- One piece is wanted that seals a steel lid on a robot's foot and keeps dust off four push buttons behind it.
- Datum: middle of the lid.
- Lid and pad: both 170 x 72 mm, corners R 6. The pad has a window of about 124 x 54 mm.
- Four M5 screws at (±76, ±26) draw the lid down. The gap left for the seal is 1.2 mm.
- Six hexagon standoffs, 5.5 mm across flats, pass from lid to circuit board at x = -53, 0 and 53, y = ±19. They must touch the lid's steel.
- The buttons lie behind 14 mm holes in the lid, at x = ±13 and ±39, y = 8, and are pressed through this piece.
- Oil mist and cardboard dust. 300 a year.

A frame-shaped gasket would seal the lid but leave the buttons open. A full sheet does both jobs, so the rubber simply runs on across the window and has no holes at the buttons.

I choose NBR for the oil mist, 1.5 mm thick. Squeezed to 1.2 mm it gives up a fifth of its thickness, and it still yields to a finger over a 14 mm hole.

It is cut in one stroke with a steel-rule die: the outline, four holes of 5.5 mm for the screws and six of 5 mm for the standoffs.

The weak point is these six holes. Only the heads of the standoffs' screws close them from outside, and they do nothing against dust and oil mist that come in by the 14 mm holes. Inside the window nothing presses the rubber to the lid, so the dirt creeps between the two to the standoffs. A standoff measures 5.5 mm across its flats and 6.35 mm across its corners. It would pass freely through a hole of 8 mm, but so would the dirt: after a creep of only 6 mm it would find a gap of 0.8 mm at the corners and 1.25 mm at the flats, and reach the buttons. A hole of 5 mm is stretched by 0.25 mm a side at the flats and 0.7 mm at the corners, so that the rubber grips the standoffs all round. The standoffs are screwed to the lid first and the sheet is pushed on over them, so that no rubber gets between them and the steel.

The part in FreeCAD (millimetres):

```python
"""Button membrane."""

import FreeCAD as App
import Part
from FreeCAD import Vector

CLEAR = {3: 3.4, 4: 4.5, 5: 5.5, 6: 6.6, 8: 9, 10: 11, 12: 13.5, 16: 18.5}


def grid(xs, ys):
    return [(x, y) for x in xs for y in ys]


def both(v, centre=0):
    return centre - v, centre + v


GASKET = 1.5
LID_SIZE = (170, 72)
COVER_CORNER = 6
LID_BOLTS = grid(both(76), both(26))
BRAKE_BOARD_BOLTS = grid((-53, 0, 53), both(19))
MEMBRANE_HOLES = [(CLEAR[5], LID_BOLTS), (5, BRAKE_BOARD_BOLTS)]  # the rubber grips the standoffs, which are 5.5 across flats


def panel(size, radius, thickness):
    length, width = size
    box = Part.makeBox(length, width, thickness, Vector(-length / 2, -width / 2, 0))
    corners = [e for e in box.Edges if abs(e.BoundBox.ZLength - thickness) < 1e-3]
    return box.makeFillet(radius, corners)


def pierced(blank, thickness, *patterns):
    """The blank less round holes, given as (diameter, places)."""
    holes = [
        Part.makeCylinder(d / 2, thickness + 2, Vector(x, y, -1))
        for d, places in patterns
        for x, y in places
    ]
    return blank.cut(holes)


def button_membrane_blank():
    return pierced(panel(LID_SIZE, COVER_CORNER, GASKET), GASKET, *MEMBRANE_HOLES)


result = button_membrane_blank()
Part.show(result)
```
